This plate stands upright between a gripper's box and the round adapter on the robot's wrist. Datum: the wrist axis, seen from the robot, x right, y up.

Box side:
- Top plate's end: M8 threads at x ±15, ±45, y 114. It pulls with 3.8 kN.
- Two struts push back with 3.8 kN together: M8 threads at x ±105, y −93 and −153; 6 mm dowels at y −123.
- An air cylinder bolts on with M5 at x −48, −128, y −15, −45.
- Plugs of an input block, 140 mm across and around y −128, must be reached from outside.

Robot side:
- Adapter, 250 mm in diameter, lies flat on the plate: six M8 on a 226 mm circle, the first at x 113, y 0; two 10 mm dowels at y ±96.

Two plates a year.

Push and pull arrive close to the adapter's own screws, so the plate bends over short levers. At the bottom the struts' centres lie 37 mm outside the adapter's rim: 3.8 kN × 37 mm = 141 N m. Even if only the 90 mm of metal beside the arch in the lower edge bore it, a thickness of 20 mm would keep the stress to some 23 MPa. The thickness also holds the blind dowel holes from both faces.

It is milled from 6061-T6. The outline is 306 mm high, 280 mm across the middle and narrower at both ends, where only the top plate and the struts need metal.

The top plate's screws lie under the adapter's rim. Their 8 mm heads sink 9 mm, so the adapter seats flat. An arch 170 mm wide and 56 mm high opens the lower edge for the plugs. An 80 mm bore sits at the centre.

The strut dowels get one hole and one slot, and the adapter's dowels are pressed in.

CAD program (build123d, mm):

```python
"""Neck plate."""

import math
from build123d import *

CLEAR = {3: 3.4, 4: 4.5, 5: 5.5, 6: 6.6, 8: 9, 10: 11}
SINK = {3: 6.5, 5: 10, 8: 15, 10: 18}  # counterbores
EDGE = 0.8  # chamfer round every plate
LEAD_IN = 0.4  # chamfer of reamed holes
REAM_STOCK, PIN_ROOM = 0.2, 1
DOWEL, DOWEL_DEEP = 6, 12  # frame dowels
PRESS, SLIP = -0.02, 0.02  # on the reamer: a dowel is pressed into one plate and slips into the other
SLOT_RUN, PIN_DEEP = 1.5, 9  # of two dowels in an edge the second stands in a slot, which takes up the error of their pitch
DECK, WALL_H = 190, 274  # top of the beams; height of the walls
RIM = DECK + WALL_H
SPINE_T = 20
NECK_T = 20
NECK_SINK = 9
NECK_BORE = 80
NECK_ROWS = [(192, 244), (290, 280), (400, 280), (498, 220)]  # height over the floor, width
NECK_SCREWS = [-45, -15, 15, 45]  # into the end of the top plate
ARCH, ARCH_R = (170, 56), 10  # opening to the plugs of the far I/O block
STRUT_X = 105
STRUT_H = 90
STRUT_SCREWS = [-30, 30]
STRUT_Z = NECK_ROWS[0][0] + STRUT_H / 2
FLANGE_Z = 360
ROBOT_DOWEL = 10
ADAPTER_PCD = 226
ADAPTER_PIN_PCD = 192
MOUNT_X = 15
LONG = dict(length=220, gap=2, stroke=125, tail=55, bore_at=36, mounts=(74, 154), ports=(6, 214), port_x=-28)
SIDE_Z = 330
SIDE_REAR = 26
DOWN = (Align.CENTER, Align.CENTER, Align.MAX)


def frame(origin, z=(0, 0, 1), x=None):
    """A place by its origin and its axes."""
    return Plane(origin=origin, z_dir=z, x_dir=x or ((0, 0, 1) if abs(z[0]) > 0.9 else (1, 0, 0))).location


def polar(diameter, angles):
    return [(diameter / 2 * math.cos(math.radians(a)), diameter / 2 * math.sin(math.radians(a))) for a in angles]


SIDE_MOUNTS = [z - SIDE_REAR for z in LONG["mounts"]]
END_STRUT_HOLES = [(s * STRUT_X, STRUT_Z - DECK + z) for s in (-1, 1) for z in STRUT_SCREWS]
END_STRUT_PINS = [(s * STRUT_X, STRUT_Z - DECK) for s in (-1, 1)]
ADAPTER_SCREWS = polar(ADAPTER_PCD, range(0, 360, 60))
ADAPTER_PINS = polar(ADAPTER_PIN_PCD, [90, 270])
NECK_SINKS = [(x, RIM + SPINE_T / 2 - FLANGE_Z) for x in NECK_SCREWS] + [(x, z + DECK - FLANGE_Z) for x, z in END_STRUT_HOLES]
NECK_PINS = [(x, z + DECK - FLANGE_Z) for x, z in END_STRUT_PINS]
NECK_M5 = [(-x, SIDE_Z - FLANGE_Z + z) for x in SIDE_MOUNTS for z in (-MOUNT_X, MOUNT_X)]


def on_top(points, z):
    return [((x, y, z), (0, 0, 1)) for x, y in points]


def underneath(points):
    return [((x, y, 0), (0, 0, -1)) for x, y in points]


def bore(mouths, d, depth):
    with Locations(*[frame(*m) for m in mouths]):
        Cylinder(d / 2, depth, align=DOWN, mode=Mode.SUBTRACT)


def through(points, d):
    with Locations(*points):
        Hole(d / 2)


def lead_in(mouths, d):
    with Locations(*[frame(*m) for m in mouths]):
        Cone(d / 2, d / 2 + LEAD_IN, LEAD_IN, align=DOWN, mode=Mode.SUBTRACT)


def blind_reamed(mouths, d, depth):
    bore(mouths, d, depth + PIN_ROOM)
    bore(mouths, round(d - REAM_STOCK, 1), depth + PIN_ROOM + 0.5)
    lead_in(mouths, d)


def dowel_slot(mouth, d, depth, along=(1, 0, 0)):
    """A slot as wide as a reamed hole, which runs toward the other dowel."""
    face = Plane(frame(*mouth, along))
    with BuildSketch(face) as slot:
        SlotCenterToCenter(SLOT_RUN, d)
    extrude(slot.sketch, amount=-depth, mode=Mode.SUBTRACT)
    with BuildSketch(face) as lip:
        SlotCenterToCenter(SLOT_RUN, d + 2 * LEAD_IN)
    extrude(lip.sketch, amount=-LEAD_IN, taper=45, mode=Mode.SUBTRACT)


def break_edges(part):
    faces = part.faces().sort_by(Axis.Z)
    chamfer(faces[0].edges() + faces[-1].edges(), EDGE)


half = [(width / 2, z - FLANGE_Z) for z, width in NECK_ROWS]
with BuildPart() as plate:
    with BuildSketch():
        Polygon(*half, *[(-x, y) for x, y in half[::-1]], align=None)
        with Locations((0, half[0][1])):
            RectangleRounded(ARCH[0], 2 * ARCH[1], ARCH_R, mode=Mode.SUBTRACT)
        Circle(NECK_BORE / 2, mode=Mode.SUBTRACT)
    extrude(amount=NECK_T)
    break_edges(plate)
    through(NECK_SINKS, CLEAR[8])
    bore(on_top(NECK_SINKS, NECK_T), SINK[8], NECK_SINK)
    through(ADAPTER_SCREWS, 8)
    through(NECK_M5, 5)
    blind_reamed(on_top(ADAPTER_PINS, NECK_T), ROBOT_DOWEL + PRESS, DOWEL_DEEP)
    blind_reamed(underneath(NECK_PINS[:1]), DOWEL + SLIP, PIN_DEEP)
    dowel_slot(underneath(NECK_PINS)[1], DOWEL + SLIP, PIN_DEEP)

result = plate.part
```
